A cup dropper releases paper cups one at a time from a nested stack. Three cams round the stack do the work. This part closes the mechanism from above and guides cams and stack.

Datum: the stack's axis, and the top of three support posts. Angles are counterclockwise from above.

- Posts: 14 mm in diameter, 62 mm from the axis, at 30, 150 and 270 degrees, each with an M4 screw through it.
- Cam shafts: nylon, 14 mm in diameter, 63 mm from the axis, at 90, 210 and 330 degrees. They end 4.5 mm above the posts and need an upper bearing. They turn once per cup at 60 rpm.
- The cams sweep 27.5 mm round their shafts just below and must be covered.
- Cups with a 75 mm rim pass down the middle.
- A clear tube, 84 mm outside, 78 mm inside, 0.4 kg, stands on top and must not shift sideways.
- A wall stands 107 mm from the axis, at 90 degrees.
- Food area; 200 a year.

One part has to be lid, bearing plate and tube socket. Printed in PA12, all three come in one piece, and at 200 a year that avoids a mould. The nylon shafts then run dry in nylon holes. At 60 rpm they rub at only 0.04 m/s, but the wear has to be tested.

The plate is 5 mm thick, so the shafts end half a millimetre below its top. Their holes are 14.5 mm, which leaves 0.25 mm all round for print tolerance. The outline is a 146 mm disc with a 60 mm lobe over each cam, 2.5 mm more than the cam's sweep. It reaches 93 mm from the axis and clears the wall.

The throat is 79 mm wide, 2 mm clear of the rim on each side. Round it stands a collar 23 mm high, bored 84.5 mm. The tube drops in and rests on the ledge between throat and collar, and lifts out for cleaning.

CAD program (CadQuery, mm):

```python
"""Dropper cover. The stack's axis is z; the posts' tops, on which the plate lies, are at z = 30."""

import math
import cadquery as cq

CLEAR = {3: 3.4, 4: 4.5, 5: 5.5, 6: 6.6, 8: 9}
MODULE = 1.5
CUP_RIM = 75
RING_TEETH = 66
CAM_TEETH = 18
COVER_Z = 30
CAM_R = MODULE * (RING_TEETH + CAM_TEETH) / 2
CAM_ANGLES = (90, 210, 330)
POST_ANGLES = (30, 150, 270)
POST_R = 62
CUP_TUBE = (84, 3, 400)


def polar(r, angles, centre=(0, 0)):
    return [(centre[0] + r * math.cos(math.radians(a)), centre[1] + r * math.sin(math.radians(a))) for a in angles]


CAMS, POSTS = polar(CAM_R, CAM_ANGLES), polar(POST_R, POST_ANGLES)
THROAT, JOURNAL = CUP_RIM + 4, 14


def dropper_plate(z, thickness):
    plane = cq.Workplane("XY", origin=(0, 0, z))
    lobes = plane.pushPoints(CAMS).circle(60 / 2).extrude(thickness)
    return plane.circle(146 / 2).extrude(thickness).union(lobes)


def make_dropper_cover():
    collar = (
        cq.Workplane("XY", origin=(0, 0, COVER_Z + 5))
        .circle((CUP_TUBE[0] + 8) / 2)
        .circle((CUP_TUBE[0] + 0.5) / 2)
        .extrude(23)
    )
    return (
        dropper_plate(COVER_Z, 5)
        .union(collar)
        .faces(">Z")
        .workplane(origin=(0, 0, 0))
        .hole(THROAT)
        .pushPoints(CAMS)
        .hole(JOURNAL + 0.5)
        .pushPoints(POSTS)
        .hole(CLEAR[4])
    )


result = make_dropper_cover()
```
